Operators who have never seen the machine need to read what each control does. This plate covers the sloping desk of a paper drill's console and carries the markings. It gets wiped, scratched and leaned on in hire.

Measure x from the desk's middle and s up the slope from its front edge.
- The desk is 1.5 mm steel sheet, 730 wide, and 223 long between its bends.
- It has M4 threads at x = -350, 0, 350, each at s = 15 and 209.
- 22 mm controls: s = 110, x = -258 (emergency stop, its head 40 across), -198 (selector switch), -138 (green button), -78 (red button). Their collars are 29 across.
- 12 mm buttons: (-6,142), (-6,80), (-31,111), (19,111), (69,142), (69,80).
- The touch screen is centred at (208,114). It passes a 192 x 138 opening and its bezel is 200 x 146.

All controls clamp through plate and desk together. We build 120 machines a year.

The markings wear before anything else does, so the legend is a separate plate that can be replaced without recoating the console. It is 1 mm aluminium 5052, laser-cut and painted. Where the paint gets scratched through, aluminium doesn't leave rust stains.

A blank plate would tell an operator nothing, so each control has its name or arrow beside it, screen-printed in black on the light blue paint and sealed under clear lacquer. Letters are 5 mm high, arrows 8 mm long and 6 wide. They are centred at these (x,s):
- 22 mm controls: EMERGENCY STOP (-258,147); HAND (-212,134) and AUTO (-184,134) for the selector switch; START (-138,134) for the green button; STOP/RESET (-78,134) for the red one.
- The four buttons round (-6,111): arrows pointing outward at (-6,157), (-6,65), (-46,111) and (34,111). The drill head travels the way they point, seen from the desk.
- The two buttons at x = 69: HEAD UP (69,157) and HEAD DOWN (69,65).

The designer of the control program is asked to give the controls these functions.

The emergency stop also has a yellow disc 60 mm across printed behind it, which shows 10 mm all round its head and ends 15.5 mm short of the selector's collar.

At 722 x 213 mm, centred at s = 112, it stops 4 mm short of the desk's sides and at least 3 mm short of each bend, so it lies on flat sheet only. Its corners are rounded to 2 mm.

Plate and desk together are 2.5 mm thick for the controls to clamp. The holes are 22.4 and 12.2 mm, and the control collars hide their edges. The screen opening is 192 x 138, which the bezel covers by 4 mm all round.

Six 4.5 mm holes take the M4 screws along the upper and lower edges, where the controls don't hold the plate down.

CAD program (FreeCAD, mm):

```python
"""Legend plate."""

import FreeCAD as App
import Part
from FreeCAD import Vector


def row(count, step):
    return [(k - (count - 1) / 2) * step for k in range(count)]


clearance = {3: 3.4, 4: 4.5, 5: 5.5, 6: 6.6, 8: 9, 10: 11}
legend_w, legend_l, legend_t, legend_s = 722, 213, 1, 112  # s runs up the desk from its front edge
legend_screws = [(x, s) for x in row(3, 350) for s in (15, 209)]
button_hole, jog_hole, button_s = 22.4, 12.2, 110
stop_x, selector_x, green_x, red_x = (-168 + x for x in row(4, 60))
jog_buttons = [(-6, 142), (-6, 80), (-31, 111), (19, 111), (69, 142), (69, 80)]
screen_at = (208, 114)
screen_cut = (192, 138)


def oblong(w, l, t, radius, at=(0, 0)):
    box = Part.makeBox(w, l, t, Vector(at[0] - w / 2, at[1] - l / 2, 0))
    corners = [e for e in box.Edges if e.BoundBox.ZLength > t / 2]
    return box.makeFillet(radius, corners)


button_xs = (stop_x, selector_x, green_x, red_x)


def desk_cuts(screw_hole, t):
    holes = [(x, button_s, button_hole) for x in button_xs]
    holes += [(x, s, jog_hole) for x, s in jog_buttons]
    holes += [(x, s, screw_hole) for x, s in legend_screws]
    cuts = [Part.makeCylinder(d / 2, t, Vector(x, s, 0)) for x, s, d in holes]
    cuts.append(oblong(*screen_cut, t, 1, screen_at))
    return cuts


# The markings are screen-printed on the upper face, under clear lacquer; they have no thickness here
plate = oblong(legend_w, legend_l, legend_t, 2, (0, legend_s))
plate = plate.cut(desk_cuts(clearance[4], legend_t))

result = plate
Part.show(result)
```
